- Gives a battery pole a smooth surface that can slide through a rubber seal, and keeps acid from creeping up the metal.
- Datum: the middle of the insert, on the pole's axis and 12 mm below the pole's top face; z up.
- Pole: lead, 28 mm across, with a 1 mm chamfer at its top edge. Three grooves, 4 mm wide and 1 mm deep, are centred at z = 2, -8 and -18 mm.
- Threaded brass insert: 18 mm across, standing up to z = 16 mm. A cable lug is clamped on it and must not touch this part.
- Seal: O-ring of 31 × 5 mm in a 40.0 mm well, centred at z = -4.5 mm. The pole rises 5 mm with age; squeeze should stay near 20%.
- The cell's lid passes over this part at assembly, through a 33 mm hole.
- Sulphuric acid and its mist; -20 to 55 °C.
- 192,000 pieces a year.

The seal needs a band without a seam, and acid must find no easy way beneath it. PP stands the acid, and it is injection moulded directly over the pole. The mould draws along the axis, so no parting line crosses the band.

That draw needs 0.55° of draft. The sleeve tapers from 32.4 mm at its foot to 31.67 mm at its head and is 32.04 mm across at the seal. The O-ring has (40.0 - 32.04)/2 = 3.98 mm, a squeeze of 20%. After 5 mm of rise the diameter there is 32.14 mm, and the squeeze is 21%. The 38 mm length leaves 13.5 mm of sleeve below the seal's centre by then.

The melt fills the pole's three grooves. These rings lock the sleeve against the seal's drag and lengthen the path of creeping acid.

A 3 mm cap covers the pole's end round the insert and stops 1 mm below the contact face, clear of the lug. The head clears the lid's hole by 0.67 mm a side, and its edge has a 2 mm chamfer to lead the lid on. Even the foot, the widest part, would clear it by 0.3 mm a side.

CAD program (CadQuery, mm):

```python
"""Pole sleeve."""

from math import radians, tan
import cadquery as cq

DRAFT = 0.55
SLOPE = tan(radians(DRAFT))
RIB_TOP = 33
LUG_H = 508
STRAP_T = 16
STRAP_Z = RIB_TOP + LUG_H - STRAP_T
POLE_Z = 654  # the middle of the insert, and the origin of pole and sleeve
POLE_D, POLE_TOP, POLE_FOOT, POLE_EDGE = 28, 12, STRAP_Z - POLE_Z, 1
GROOVE_ZS, GROOVE_W, GROOVE_DEEP = (-18, -8, 2), 4, 1  # labyrinth under the sleeve
SLEEVE_D, SLEEVE_TOP, SLEEVE_L = 32.4, 15, 38
SLEEVE_EDGE = 2
INSERT_D = 18


def make_pole():
    pole = (
        cq.Workplane("XY", origin=(0, 0, POLE_FOOT))
        .circle(POLE_D / 2)
        .extrude(POLE_TOP - POLE_FOOT)
        .faces(">Z")
        .edges()
        .chamfer(POLE_EDGE)
    )
    grooves = (
        cq.Workplane("XZ")
        .pushPoints([(POLE_D / 2, z) for z in GROOVE_ZS])
        .rect(2 * GROOVE_DEEP, GROOVE_W)
        .revolve(360, (0, 0, 0), (0, 1, 0))
    )
    return pole.cut(grooves)


sleeve = (
    cq.Workplane("XZ")
    .polyline([
        (0, SLEEVE_TOP - SLEEVE_L),
        (SLEEVE_D / 2, SLEEVE_TOP - SLEEVE_L),
        (SLEEVE_D / 2 - SLEEVE_L * SLOPE, SLEEVE_TOP),
        (0, SLEEVE_TOP),
    ])
    .close()
    .revolve(360, (0, 0, 0), (0, 1, 0))
    .faces(">Z")
    .edges()
    .chamfer(SLEEVE_EDGE)
    .cut(make_pole())
    .faces(">Z")
    .workplane(origin=(0, 0, SLEEVE_TOP))
    .hole(INSERT_D)
)

result = sleeve
```
